A plush toy sits on this part, which holds its cloth seat against the hard body. Datum: the centre and the lower face of the battery box, 3.3 mm above the table.

- The seat is 1 mm cloth, squeezed between this part and the body's floor. It has 3 mm holes at x ±36.5, y ±6 and ±18, with notches 2.9 mm wide in the floor above them.
- The box takes 2.6 mm screws, with heads 2.2 mm high, at x ±22, y ±29.8.
- The battery door, 59 × 49 mm, must come out past this part. It has an ear 14 mm wide reaching y 32.5, and two tabs at x ±12, 8 mm wide and 1.1 mm thick, that reach y -26.7 and must be held up.
- A 3 mm switch knob slides from x -3 to 3 at y -28.6 and must be reached from below.

A child may pull the skin with 70 N. 50,000 a year.

The part lies between cloth and table, so it is a flat ABS moulding, 80 × 80 mm and 3.3 mm thick. Its corners are rounded to 15 mm and its edge slopes.

Friction alone would let the cloth creep out, so eight pins, 2.6 mm thick and 2.4 mm high, pass through the seat's holes. If four of them take the whole 70 N, each shears at 70 / (4 × 5.3) = 3.3 MPa. Two beads, 0.35 mm high, bite into the cloth beside them.

Four screws pull the frame to the box. Their heads sit in recesses with 1 mm of plastic beneath, and end about 0.1 mm above the table.

The opening follows the door and its ear with 0.3 to 0.4 mm of play. Pockets 1.4 mm deep in the upper face take the door's tabs, and the plastic below holds them up. A sloped window gives a finger access to the knob.

CAD program (FreeCAD, mm):

```python
"""Clamp frame. It clamps the seat to the torso, and the kitten sits on it."""

import math
import FreeCAD as App
import Part
from FreeCAD import Vector

SEAT_Z = 3.3  # from the table up to the seat's underside, which is z = 0 here: the frame's thickness
DRAFT = 1
CLEAR_D = 2.9
HEAD_ROOM_D = 5.6
SEAT_PIN_X, SEAT_PIN_YS, SEAT_PIN_D, SEAT_PIN_L = 36.5, (-18, -6, 6, 18), 2.6, 2.4
FRAME = (80, 80)
FRAME_SCREWS = (22, 29.8)
DOOR = (59, 49)
DOOR_TAB = (8, 2.2, 1.1)
DOOR_TAB_X = 12
FRAME_R, FRAME_SCREW_SEAT = 15, 1
BEAD_X = 33
BEAD = (1.2, 56, 0.35)
DOOR_EAR = (14, 16)
SWITCH_Y = -28.6
SWITCH_KNOB = (3, 3, 8)
SWITCH_TRAVEL = 3


def zone(x, y, z):
    """The box between these limits."""
    return Part.makeBox(x[1] - x[0], y[1] - y[0], z[1] - z[0], Vector(x[0], y[0], z[0]))


FRAME_HOLES = [(i * FRAME_SCREWS[0], j * FRAME_SCREWS[1]) for i in (1, -1) for j in (1, -1)]
SEAT_PINS = [(side * SEAT_PIN_X, y) for side in (1, -1) for y in SEAT_PIN_YS]


def peg(d, z0, z1, at, draft=DRAFT):
    """A round feature, d across at z0, that narrows with the draft toward z1 (a negative draft widens it)."""
    way, length = Vector(0, 0, math.copysign(1, z1 - z0)), abs(z1 - z0)
    base = Vector(at[0], at[1], z0)
    if not draft:
        return Part.makeCylinder(d / 2, length, base, way)
    return Part.makeCone(d / 2, d / 2 - length * math.tan(math.radians(draft)), length, base, way)


def rail(x, y, z0, z1, draft=DRAFT):
    """A square feature between these limits at z0 that narrows with the draft toward z1."""
    lean = abs(z1 - z0) * math.tan(math.radians(draft))
    ends = []
    for z, k in ((z0, 0), (z1, lean)):
        corners = [(x[0] + k, y[0] + k), (x[1] - k, y[0] + k), (x[1] - k, y[1] - k), (x[0] + k, y[1] - k)]
        points = [Vector(px, py, z) for px, py in corners]
        ends.append(Part.makePolygon(points + points[:1]))
    return Part.makeLoft(ends, True, True)


def rounded_wire(x, y, z, r):
    """A rectangle between these limits at height z, with corners of radius r."""
    centres = [(x[1] - r, y[1] - r), (x[0] + r, y[1] - r), (x[0] + r, y[0] + r), (x[1] - r, y[0] + r)]
    arcs = [
        Part.makeCircle(r, Vector(cx, cy, z), Vector(0, 0, 1), 90 * i, 90 * (i + 1))
        for i, (cx, cy) in enumerate(centres)
    ]
    edges = []
    for i, arc in enumerate(arcs):
        following = arcs[(i + 1) % 4]
        edges += [arc, Part.makeLine(arc.Vertexes[-1].Point, following.Vertexes[0].Point)]
    return Part.Wire(edges)


def rounded_rail(x, y, r, z0, z1, draft=DRAFT):
    """A rail with rounded corners, of radius r at z0."""
    lean = abs(z1 - z0) * math.tan(math.radians(draft))
    ends = [
        rounded_wire((x[0] + k, x[1] - k), (y[0] + k, y[1] - k), z, r - k)
        for z, k in ((z0, 0), (z1, lean))
    ]
    return Part.makeLoft(ends, True, True)


def about(middle, size):
    return middle - size / 2, middle + size / 2


frame = rounded_rail(about(0, FRAME[0]), about(0, FRAME[1]), FRAME_R, 0, -SEAT_Z, 5)
frame = frame.cut(rail(about(0, DOOR[0] + 0.6), about(0, DOOR[1] + 0.8), 0, -SEAT_Z, -5))
frame = frame.cut(rounded_rail(about(0, DOOR_EAR[0] + 0.8), about(DOOR[1] / 2, DOOR_EAR[1] + 0.8), 3.4, 0, -SEAT_Z, -DRAFT))

beads = [zone(about(side * BEAD_X, BEAD[0]), about(0, BEAD[1]), (0, BEAD[2])) for side in (1, -1)]
pins = [peg(SEAT_PIN_D, 0, SEAT_PIN_L, at, 5) for at in SEAT_PINS]
frame = frame.multiFuse(beads + pins).removeSplitter()

frame = frame.cut(rail(about(0, SWITCH_KNOB[0] + SWITCH_TRAVEL + 5), about(SWITCH_Y - 0.5, SWITCH_KNOB[1] + 2), 0, -SEAT_Z, -10))
for side in (1, -1):
    frame = frame.cut(zone(about(side * DOOR_TAB_X, DOOR_TAB[0] + 0.6), (-DOOR[1] / 2 - DOOR_TAB[1] - 0.5, 0), (-DOOR_TAB[2] - 0.3, 0)))
for at in FRAME_HOLES:
    frame = frame.cut(peg(CLEAR_D, 0, -SEAT_Z, at, 0))
    frame = frame.cut(peg(HEAD_ROOM_D, -FRAME_SCREW_SEAT, -SEAT_Z, at, 0))

# a raised dot marks "on"
dot_at = (SWITCH_KNOB[0] + SWITCH_TRAVEL + 3, SWITCH_Y - 4)
frame = frame.cut(peg(5, 0.8 - SEAT_Z, -SEAT_Z, dot_at, draft=-30))
frame = frame.fuse(peg(2, 0.8 - SEAT_Z, -SEAT_Z, dot_at, draft=20))

result = frame.removeSplitter()
Part.show(result)
```
